The upper axis of an XY stage is bolted on from below, by two M4 screws along each side of its aluminium base. Provide the threads for one side; 1,200 pieces a year. They go into a T-slot in the base's underside that runs its full 320 mm and is closed by a plate at each end. Inside it is 7.4 mm wide and 4 mm high, behind lips 1.5 mm thick with a 4.3 mm mouth. The screws enter 161 and 235 mm from the far end, the one away from the motor, reach 3.3 mm beyond the lips and are tightened to 2.4 N m. Once the axis is built, nobody can reach into the slot to move anything.

Loose nuts would wander along the slot and have to be fished into place through its mouth. A bar as long as the base can't wander: the two end plates hold it. At 319.4 mm it has 0.3 mm of play at each end, so at nominal lengths its threads stand within 0.3 mm of the screws, near enough for a screw's chamfered tip to draw the bar into line.

General tolerances don't hold that. At ±0.5 mm on both lengths the bar can come out 0.4 mm longer than the base, and a plate then can't close. So the bar's drawing calls for 319.4 ±0.2 mm, and the base's designer is asked for 320 ±0.1 mm. General tolerances would also let the threads and the screws each stand 0.5 mm out of place, so the bar's drawing holds the threads within ±0.1 mm, measured from its far end. The designers of the base and of the adapter plate, which the screws come up through, are asked to hold the screws' holes within ±0.1 mm between them, measured from the base's far end. That leaves 0.3 to 0.9 mm of play in all and puts the threads at most 0.8 mm off. The screw's chamfer catches 0.48 mm, the thread's lead-in 0.2 mm and the screw's play in its 4.5 mm hole 0.25 mm, together 0.93 mm. The model below is built to nominal sizes, and a comment in it gives the bar's tolerances.

The bar also has a right way round: the thread that lies 84.7 mm from an end goes toward the motor, and the threads' lead-ins, which are on one face only, toward the lips. Turned round, one thread misses its screw by 2 mm, the other screw finds none, and a plate has to come off again. So both threads are checked through the slot's mouth before the second plate goes on.

The bar is C45, 7 x 3.5 mm, sawn, tapped twice and blackened. The width leaves 0.4 mm in the slot for sliding in, and the height 0.5 mm. Steel matters because the screws only reach 3.3 mm into it, less than five turns of M4 thread. Most of the length does nothing but locate, which costs about 60 g of plain bar and saves any fixing.

The model, in CadQuery:

```python
"""Base strip, drawn upside down: its top, z = 0, lies on the slot's lips, and the screws enter there. x runs from the base's end away from the motor."""

import cadquery as cq

BASE_L = 320
BASE_STRIP_W, BASE_STRIP_T, BASE_STRIP_PLAY = 7, 3.5, 0.3  # tapped flat bar in the upper base's foot slots, located by the two plates
ADAPTER_HOLES = 74
CROSSING = 198
BASE_SCREW_U = [CROSSING + side * ADAPTER_HOLES / 2 for side in (-1, 1)]


def nut_strip(size, holes, start, end, width, thickness):
    """Flat bar from x = start to end whose top lies at z = 0, tapped at each x of holes."""
    return (
        cq.Workplane("XY")
        .box(end - start, width, thickness)
        .translate(((start + end) / 2, 0, -thickness / 2))
        .copyWorkplane(cq.Workplane("XY"))
        .pushPoints([(x, 0) for x in holes])
        .hole(size)
        .faces(">Z")
        .edges("%CIRCLE")
        .chamfer(0.2)
    )


# On the drawing: length +-0.2, and each thread +-0.1 from the end away from the motor
BASE_STRIP = (4, BASE_SCREW_U, BASE_STRIP_PLAY, BASE_L - BASE_STRIP_PLAY, BASE_STRIP_W, BASE_STRIP_T)

result = nut_strip(*BASE_STRIP)
```
